Needed at 2,000 a year: the support that holds a small pump motor above the cold steel lid of a chiller's tank, in line with the pump shaft. From the lid's top and the shaft's axis, the motor's face sits 35.3 mm up; it is 42 mm across, with a 16 mm centring boss 2 mm long and four M3 threads on a 28 mm circle, and it weighs 0.45 kg and gives 0.075 Nm. The lid has M4 threads 35 mm in front of and behind the axis, in foam windows 42 wide and 20 deep centred at 34; a coupling 14 mm across stands between 7 and 27 mm up, its set screws tightened from the side, and lagged hoses 33 mm across rise 38 mm to the left and right. Condensate is likely.

The motor has to stand over a coupling that must stay within reach of a key. A hat-shaped bridge, open to the left and right, does both: two walls 50.5 mm apart inside, a flat top for the motor, and two feet turned outwards onto the lid.

It is cut by laser and folded from one piece of 1.52 mm stainless 304, which bears the condensate. The loads are small, so the sheet needs no ribs.

The width is 40 mm. The lagged hoses leave 43 mm between them, so 1.5 mm stays free on each side. A 16.2 mm hole takes the motor's boss and centres it, with four 3.4 mm screw holes around it. The feet end 42 mm from the axis, inside the foam windows, and their 4.8 mm holes let the bridge shift slightly on its M4 screws, so that motor and pump shaft can be lined up before tightening.

The model, in CadQuery:

```python
"""Motor bridge. The shaft's axis is x = y = 0; z = 0 is the bench under the chiller, and the lid's top is at z = 254.66."""

import cadquery as cq

THICK = 1.52
M4_HOLE = 4.8
TANK_Z = 56
TANK_H = 194
GASKET_GAP = 2
LID_T, LID_Z = 2.66, TANK_Z + TANK_H + GASKET_GAP
LID_TOP = LID_Z + LID_T
MOTOR_Z = 290
MOTOR_PCD = 28
BRIDGE = (40, 52, 84)
BRIDGE_SCREW = 35


def is_bend(edge):
    """Whether an edge is at a bend, not at the end of a foot."""
    return abs(edge.Center().y) < foot - THICK


def is_inner(edge):
    """Whether an edge lies between the lid and motor faces."""
    return LID_TOP + THICK / 2 < edge.Center().z < MOTOR_Z - THICK / 2


width, wall, foot = BRIDGE[0] / 2, BRIDGE[1] / 2, BRIDGE[2] / 2
inside, outside = wall - THICK / 2, wall + THICK / 2

bridge = (
    cq.Workplane("YZ")
    .polyline([
        (-foot, LID_TOP),
        (-inside, LID_TOP),
        (-inside, MOTOR_Z - THICK),
        (inside, MOTOR_Z - THICK),
        (inside, LID_TOP),
        (foot, LID_TOP),
        (foot, LID_TOP + THICK),
        (outside, LID_TOP + THICK),
        (outside, MOTOR_Z),
        (-outside, MOTOR_Z),
        (-outside, LID_TOP + THICK),
        (-foot, LID_TOP + THICK),
    ])
    .close()
    .extrude(width, both=True)
)

# Inner, then outer radii of the four bends
bridge = bridge.edges("|X").filter(lambda e: is_bend(e) and is_inner(e)).fillet(THICK)
bridge = bridge.edges("|X").filter(lambda e: is_bend(e) and not is_inner(e)).fillet(2 * THICK)

# Motor boss, motor screws and lid screws
bridge = (
    bridge.faces(">Z").workplane(origin=(0, 0, MOTOR_Z))
    .hole(16.2)
    .polarArray(MOTOR_PCD / 2, 45, 360, 4)
    .hole(3.4)
    .pushPoints([(0, -BRIDGE_SCREW), (0, BRIDGE_SCREW)])
    .hole(M4_HOLE)
)

result = bridge
```
